A sleeve oven on a fibre splicer needs a lid that keeps the heat in and has a window over the sleeve. Heights are from the oven's top face, and depths from the fibre, which lies level with that face. The hinge pins are 2 mm thick, 10.5 mm behind and 3 mm up, and carry the lid between 37 and 41.2 mm each side of centre. A guard 68 x 10.6 mm and 2.2 mm high stands over the heater, which runs at 200 °C. Magnets of 4 x 2 mm lie flush in the oven at 41 mm each side, 6.5 mm in front. From 45.5 mm outward, a swinging fibre clamp at each end has its underside 5.2 mm up, with a recess above it. Lifting the lid must lift both clamps, and either clamp closing must take the lid down. A window of 74 x 10 x 2 mm is supplied, with a gate stub on one end. Yearly need: 3,000.

The heat rules out ordinary housing plastics, so the lid is injection moulded in PPS-GF40, which keeps its shape at 200 °C. It is a hollow cap with a 2 mm roof and long walls of about 1.4 mm. The hollow, 85 x 16 mm, clears the guard.

An ear at each end reaches 2.6 mm beyond the lid and under the neighbouring clamp. Raised with the lid, the ears lift both clamps; a clamp that closes presses its ear down and brings the lid along. No linkage is needed.

Two posts hold 4 x 2 mm magnets opposite those in the oven. A slot 3 mm wide and 1.5 mm high lets the fibre pass at both ends.

The window is glued into a recess 1 mm deep over a 71 x 7 mm opening, which leaves a ledge 1.6 mm wide. A notch at one end clears its gate stub. The knuckles have 2.2 mm holes, so the lid turns freely on its pins. Slides in the mould form them. Between each knuckle's barrel and the lid's rear wall there is room for only 0.24 mm of mould steel, and steel that thin soon breaks. So a web fills this gap over the knuckle's full width, down to 1 mm above the oven's top face, where 1.3 mm is left for the steel.

The part in CadQuery (millimetres):

```python
"""Oven lid. Its ears lie under the end clamps: it lifts both open, and either takes it down.

Drawn in its place on the splicer: the oven's top face is z = 137.5, and the fibre runs along x at y = 138.5, with the hinge behind it at greater y.
"""

import cadquery as cq

SIDES = (1, -1)
DRAFT = 1
LOW_DRAFT = 0.6
WALL = 2
GATE_ROOM = 0.6
SMALL_MAGNET = (4, 2)
GLUE = 0.1
OVEN_TOP = 137.5
OVEN_AXIS = (149, 140.5)
OVEN_MID = 138.5
LID_LUG = (37, 41.2)
OVEN_PIN_HOLE = 2.2
LID_TOP = 145.5
LID_Y = (127.5, 146.3)
END_CLAMP = (45.5, 67)
END_UNDER = 142.7
OVEN_WINDOW, WINDOW_GATE = (74, 10), (4, 0.9)
LID_EAR = (2.6, 3.5, 1.8)
MAGNET_Y = 132
MAGNET_X = 41


def block(xs, ys, zs, r=0, draft=DRAFT):
    """A box between two values on each axis, full size at the first z, with upright edges of radius r."""
    plan = cq.Sketch().rect(abs(xs[1] - xs[0]), abs(ys[1] - ys[0]))
    if r:
        plan = plan.vertices().fillet(r)
    middle = (sum(xs) / 2, sum(ys) / 2, zs[0])
    return cq.Workplane("XY", origin=middle).placeSketch(plan).extrude(zs[1] - zs[0], taper=draft)


def peg(point, d, length, draft=0):
    """A round boss or hole from the point, up or down."""
    return cq.Workplane("XY", origin=point).circle(d / 2).extrude(length, taper=draft)


def span(middle, size):
    return middle - size / 2, middle + size / 2


def sided(s, xs):
    return s * xs[0], s * xs[1]


LID_END = END_CLAMP[0] - 0.3


def oven_knuckle(s):
    hy, hz = OVEN_AXIS
    width = s * (LID_LUG[1] - LID_LUG[0])
    side = cq.Workplane("YZ", origin=(s * LID_LUG[0], 0, 0))
    barrel = side.moveTo(hy, hz).circle(2.5).extrude(width)
    low = OVEN_TOP + 1  # the web fills the gap between wall and barrel down to here, where 1.3 is left for the mould's steel
    web = (
        side.polyline([(hy - 4, low), (hy - 1, low), (hy, hz + 2.5), (hy - 4, hz + 4.5)])
        .close()
        .extrude(width)
    )
    return barrel.union(web)


lid = block(span(0, 2 * LID_END), LID_Y, (END_UNDER, LID_TOP)).union(
    block(span(0, 2 * LID_END), LID_Y, (END_UNDER, OVEN_TOP))
)

for s in SIDES:
    pin_hole = (
        cq.Workplane("YZ", origin=(s * LID_LUG[0], 0, 0))
        .moveTo(*OVEN_AXIS)
        .circle(OVEN_PIN_HOLE / 2)
        .extrude(s * 5)
    )
    ear = block(
        sided(s, (LID_END - 1, LID_END + LID_EAR[0])),
        span(MAGNET_Y, LID_EAR[1]),
        (END_UNDER, END_UNDER - LID_EAR[2]),
        draft=0,
    )
    lid = lid.union(oven_knuckle(s)).cut(pin_hole).union(ear)

# A cored hollow, open below, whose corners are all round
pocket = (
    block(
        span(0, 2 * END_CLAMP[0] - 2 * WALL - 2),
        (LID_Y[0] + 1.4, LID_Y[1] - 1.4),
        (OVEN_TOP, LID_TOP - WALL),
        0.75 + 0.3 * DRAFT,
    )
    .faces(">Z")
    .edges()
    .fillet(0.75)
)
lid = lid.cut(pocket)
lid = lid.cut(block(span(0, 2 * END_CLAMP[0]), span(OVEN_MID, 3), (OVEN_TOP, OVEN_TOP + 1.5), draft=0))  # the fibre passes

# Magnet posts
post_top = LID_TOP - WALL
for s in SIDES:
    x = s * MAGNET_X
    lid = (
        lid.union(peg((x, MAGNET_Y, post_top), SMALL_MAGNET[0] + 2.4, OVEN_TOP - post_top, LOW_DRAFT))
        .cut(peg((x, MAGNET_Y, OVEN_TOP), SMALL_MAGNET[0] + GLUE, SMALL_MAGNET[1]))
        .cut(peg((x, MAGNET_Y, OVEN_TOP), SMALL_MAGNET[0] - 1, post_top - OVEN_TOP, DRAFT))
    )

window = block(span(0, OVEN_WINDOW[0] + 0.2), span(OVEN_MID, OVEN_WINDOW[1] + 0.2), (LID_TOP - 1, LID_TOP), 1.5, 0)
gate = block((0, OVEN_WINDOW[0] / 2 + GATE_ROOM), span(OVEN_MID, WINDOW_GATE[0] + 1), (LID_TOP - 1, LID_TOP), 0.3, 0)  # clears the window's gate
opening = block(span(0, OVEN_WINDOW[0] - 3), span(OVEN_MID, OVEN_WINDOW[1] - 3), (LID_TOP - WALL, LID_TOP), 0.5, 0)

result = lid.cut(window).cut(gate).cut(opening)
```
